Technicians pull this grip to unlatch and withdraw an optical module, and push on it to insert one. In mm, x runs rearwards from the module's nose shoulder, z up from its lowest edge.

1. It is fixed for life to a 0.4 steel slider: arms at y ±8.4, z 4.5–9.7, from x -18.1 back, stepping out between x -13.7 and -12.8 to run on at y ±8.95; a bridge 4 wide at z 0.95–1.35 joins them. Each arm and the bridge has a 1.5 hole at x -16.1.
2. The nose, 14.3 wide, ends at x -15.9 with its underside at z 2.45. It and a cable plug on the centre line at z 7.75 lie between the arms; fingers must reach the plug.
3. Loads: 30 N pull, 60 N push. The push goes into the housing's face at x -12.5, y 7.15–8.65, not into the slider.
4. Room: 19 wide, z 0–12.8, forward to x -68.
5. Indoors, handled often; 200,000 a year.

Glass-filled nylon, PA6-GF30, is moulded over the slider's front, so there is no joint to assemble. The plastic runs through the three holes. At 30 N their six shear faces of 1.77 mm² see about 3 MPa.

Two rails, about 2.2 mm wide, pass beside the nose and plug. They start 12.5 mm high, round the steel, and fall to z 3 by x -48, which bares the plug's flanks for the fingers. A cross bar, top at z 2.2, covers the bridge and clears the nose by 0.25 mm.

Where the rails are about 2.4 mm high, 15 N each at an offset of 2.8 mm gives roughly 22 MPa, and the 60 N push doubles it to 45 MPa.

Two heels, 0.9 x 2.4 mm, carry the push into the housing at 60/4.3 = 14 MPa.

The grip plate at the end, at x -60.8, lies 0.5 mm below the rails, so fingers find an edge. The outside is 19.0 mm wide, which uses the whole limit.

The model, in FreeCAD:

```python
"""Pull tab."""

from math import atan2, cos, radians, sin, sqrt, tan
import FreeCAD as App
import Part
from FreeCAD import Vector

BODY_H = 8.5
SINK_Z = 2.7  # the face that meets the cage's heat sink
TOP_Z = SINK_Z + BODY_H
NOSE_RISE = 1.5
STEP_X = -12.5
NOSE_Z = TOP_Z + NOSE_RISE
DRAFT = 2
FINE_DRAFT = 0.6
SHEET = 0.4
BEND_R = 0.4
ARM_Y, ARM_Z, ARM_H = 8.95, 7.1, 5.2
LEG_X0, LEG_X1, LEG_Y, BRIDGE_Z, ANCHOR_D = -18.1, -14.1, 8.4, 0.95, 1.5  # inside the tab
ANCHOR_X = (LEG_X0 + LEG_X1) / 2
ARM_LINE = [(LEG_X0, LEG_Y), (-13.7, LEG_Y), (-12.8, ARM_Y), (0, ARM_Y)]  # middle of the sheet
TAB_W, RAIL_W, TAB_X, TAB_TIP_X = 19.0, 2.2, STEP_X - 0.2, -60.8
TAB_EDGE = [(-24, TAB_W / 2), (-31.5, 9.15), (-39, 8.8), (-43, 9.0), (-47, 9.2), (TAB_TIP_X, 6.6)]  # ends of tangent arcs
GRIP_X, GRIP_W, GRIP_RIM, GRIP_DEPTH, TAB_R = -50.6, 11.8, 1.5, 0.5, 0.35
BAR_X, BAR_Z = -19.0, 2.2  # cross bar round the slider's bridge
HEEL_Y, HEEL_W, HEEL_H = 8.1, 0.9, 2.4  # heels rest on the base and push the module home
RAIL_TOP = [(-18, 12.5), (-24, 11.4), (-30, 8.2), (-36, 4.9), (-42, 3.2), (-48, 3.0), (-54, 3.9), (-61, 5.9)]
RAIL_BOTTOM = [(-16, 0), (-19, 0.5), (-22, 1.8), (-26, 2.8), (-31, 2.3), (-38, 1.0), (-45, 0.2), (-53, 1.3), (-61, 3.5)]
RAIL_ENDS = [(-1, 0), (-1, 0.3)]  # both curves leave level and end rising
TAB_BACK = [(TAB_X - 0.4, 0), (TAB_X, ARM_Z), (TAB_X - 0.1, RAIL_TOP[0][1])]


def leg_block(z, width, r):
    """A block as long as the legs, standing on z, with its lower corners rounded."""
    block = Part.makeBox(LEG_X1 - LEG_X0, width, ARM_Z - BRIDGE_Z, Vector(LEG_X0, -width / 2, z))
    corners = [e for e in block.Edges if e.BoundBox.ZMax < z + r and e.BoundBox.XLength > r]
    return block.makeFillet(r, corners)


def make_slider():
    """The end of the sheet metal slider that sits inside the tab."""
    start, bend0, bend1, end = ARM_LINE
    slant = tan(atan2(bend1[1] - bend0[1], bend1[0] - bend0[0]) / 2)
    outer, inner = (
        [(start[0], start[1] + s)] + [(x - s * slant, y + s) for x, y in (bend0, bend1)] + [(end[0], end[1] + s)]
        for s in (SHEET / 2, -SHEET / 2)
    )
    points = [Vector(x, y, ARM_Z - ARM_H / 2) for x, y in outer + inner[::-1]]
    arm = Part.Face(Part.makePolygon(points + points[:1])).extrude(Vector(0, 0, ARM_H))
    for (x, y), r in (
        (outer[1], BEND_R),
        (inner[1], BEND_R + SHEET),
        (outer[2], BEND_R + SHEET),
        (inner[2], BEND_R),
    ):
        bend = Vector(x, y, ARM_Z)
        edge = min(arm.Edges, key=lambda e: e.CenterOfMass.distanceToPoint(bend))
        arm = arm.makeFillet(r, [edge])

    # legs and bridge
    hollow = leg_block(BRIDGE_Z + SHEET, 2 * LEG_Y - SHEET, BEND_R)
    yoke = leg_block(BRIDGE_Z, 2 * LEG_Y + SHEET, BEND_R + SHEET).cut(hollow)
    slider = yoke.multiFuse([arm, arm.mirror(Vector(0, 0, 0), Vector(0, 1, 0))]).removeSplitter()

    # the tab's plastic keys through these holes
    for axis in (Vector(0, 0, 1), Vector(0, 1, 0)):
        base = Vector(ANCHOR_X, 0, ARM_Z) - axis * (TAB_W / 2)
        slider = slider.cut(Part.makeCylinder(ANCHOR_D / 2, TAB_W, base, axis))
    return slider


def rail_side(drop=0):
    """The side view of the rails, right across the tab."""
    top, bottom, back = (
        [Vector(x, -TAB_W, z - drop) for x, z in points] for points in (RAIL_TOP, RAIL_BOTTOM, TAB_BACK)
    )
    leave, arrive = (Vector(x, 0, z) for x, z in RAIL_ENDS)
    curves = []
    for points in (top, bottom):
        curve = Part.BSplineCurve()
        curve.interpolate(Points=points, InitialTangent=leave, FinalTangent=arrive)
        curves.append(curve.toShape())
    edges = [curves[0], Part.makeLine(top[-1], bottom[-1]), curves[1]]
    edges += Part.makePolygon([bottom[0]] + back + [top[0]]).Edges
    return Part.Face(Part.Wire(edges)).extrude(Vector(0, 2 * TAB_W, 0))


def tab_plan(z, inset, front, r, draw=0):
    """The tab from above, drawn in by inset at both sides and cut off at front, then drawn in all round."""
    edge = [(x, y - inset) for x, y in TAB_EDGE]

    # the last arc starts level; a corner of radius r joins it to the front
    (x0, y0), (x1, y1) = edge[-2:]
    tip_r = ((x1 - x0) ** 2 + (y1 - y0) ** 2) / (2 * (y0 - y1))
    dx = front + r - x0
    dy = sqrt((tip_r - r) ** 2 - dx**2)
    scale = tip_r / (tip_r - r)
    edge[-1:] = [(x0 + dx * scale, y0 - tip_r + dy * scale), (front, y0 - tip_r + dy)]

    # each arc adds its middle and its end
    heading = 0
    side = [Vector(edge[0][0], edge[0][1] - draw, z)]
    for (x0, y0), (x1, y1) in zip(edge, edge[1:]):
        chord = atan2(y0 - y1, x0 - x1)
        bulge = tan((chord - heading) / 2) / 2
        heading = 2 * chord - heading
        xm = (x0 + x1) / 2 - bulge * (y0 - y1)
        ym = (y0 + y1) / 2 + bulge * (x0 - x1)
        side.append(Vector(xm + draw * sin(chord), ym - draw * cos(chord), z))
        side.append(Vector(x1 + draw * sin(heading), y1 - draw * cos(heading), z))
    other = [Vector(p.x, -p.y, z) for p in side[::-1]]

    arcs, other_arcs = (
        [Part.Arc(*points[i : i + 3]).toShape() for i in range(0, len(points) - 1, 2)] for points in (side, other)
    )
    back = Part.makePolygon([other[-1], Vector(0, other[-1].y, z), Vector(0, side[0].y, z), side[0]])
    return Part.Wire(back.Edges + arcs + [Part.makeLine(side[-1], other[0])] + other_arcs)


def drafted_tab(z, height, inset, front, r):
    """The tab's outline drawn up or down by height, narrowing on the way."""
    draw = abs(height) * tan(radians(FINE_DRAFT))
    wires = [tab_plan(z, inset, front, r), tab_plan(z + height, inset, front, r, draw)]
    return Part.makeLoft(wires, True, True)


def gap_plan(z, draw=0):
    """The gap between the rails from above, up to the grip, drawn in all round."""
    half = [(GRIP_X, GRIP_W / 2), (GRIP_X + 4, GRIP_W / 2 + 3.5), (5, TAB_W)]
    points = [Vector(x, -y, z) for x, y in half] + [Vector(x, y, z) for x, y in half[::-1]]
    r = 2
    arcs = []
    for before, corner, after in zip(points[-1:] + points[:-1], points, points[1:] + points[:1]):
        # outward normals of the two sides that meet here
        n0 = (corner - before).cross(Vector(0, 0, 1)).normalize()
        n1 = (after - corner).cross(Vector(0, 0, 1)).normalize()
        centre = corner - (n0 + n1) * (r / (1 + n0.dot(n1)))
        arcs.append([centre + n * (r - draw) for n in (n0, (n0 + n1).normalize(), n1)])

    edges = []
    for arc, following in zip(arcs, arcs[1:] + arcs[:1]):
        edges += [Part.Arc(*arc).toShape(), Part.makeLine(arc[-1], following[0])]
    return Part.Wire(edges)


def tab_form():
    inset = RAIL_W - NOSE_Z * tan(radians(FINE_DRAFT))

    gap = Part.makeLoft([gap_plan(NOSE_Z), gap_plan(-2, (NOSE_Z + 2) * tan(radians(FINE_DRAFT)))], True, True)
    grip = rail_side(GRIP_DEPTH).cut(gap)
    opening = drafted_tab(NOSE_Z, -NOSE_Z - 0.2, inset, TAB_TIP_X + GRIP_RIM, 1.4).cut(grip)

    # the bar has its full size at z = 0 and starts 1 mm lower
    wires = []
    for z in (-1, BAR_Z):
        flare = -z * tan(radians(DRAFT))
        x0, x1, y = BAR_X - flare, flare, LEG_Y + flare
        corners = [Vector(x0, -y, z), Vector(x1, -y, z), Vector(x1, y, z), Vector(x0, y, z)]
        wires.append(Part.makePolygon(corners + corners[:1]))
    # it spans the opening from rail to rail
    bar = Part.makeLoft(wires, True, True).common(rail_side()).common(opening)
    heels = [
        Part.makeBox(
            STEP_X - TAB_X + 0.3, HEEL_W, HEEL_H, Vector(TAB_X - 0.3, y - HEEL_W / 2, ARM_Z - HEEL_H / 2)
        )
        for y in (HEEL_Y, -HEEL_Y)
    ]

    tab = drafted_tab(-0.1, NOSE_Z, 0, TAB_TIP_X, 2.8).common(rail_side()).cut(opening)
    # the long edges of the rails' top faces
    edges = []
    for face in tab.Faces:
        u0, u1, v0, v1 = face.ParameterRange
        normal = face.normalAt((u0 + u1) / 2, (v0 + v1) / 2)
        if face.BoundBox.ZMax > ARM_Z and abs(normal.z) > 0.5:
            edges += [e for e in face.Edges if e.Length > 2.2]
    tab = tab.makeFillet(TAB_R, edges)
    return tab.multiFuse([bar] + heels)


result = tab_form().cut(make_slider()).removeSplitter()
Part.show(result)
```
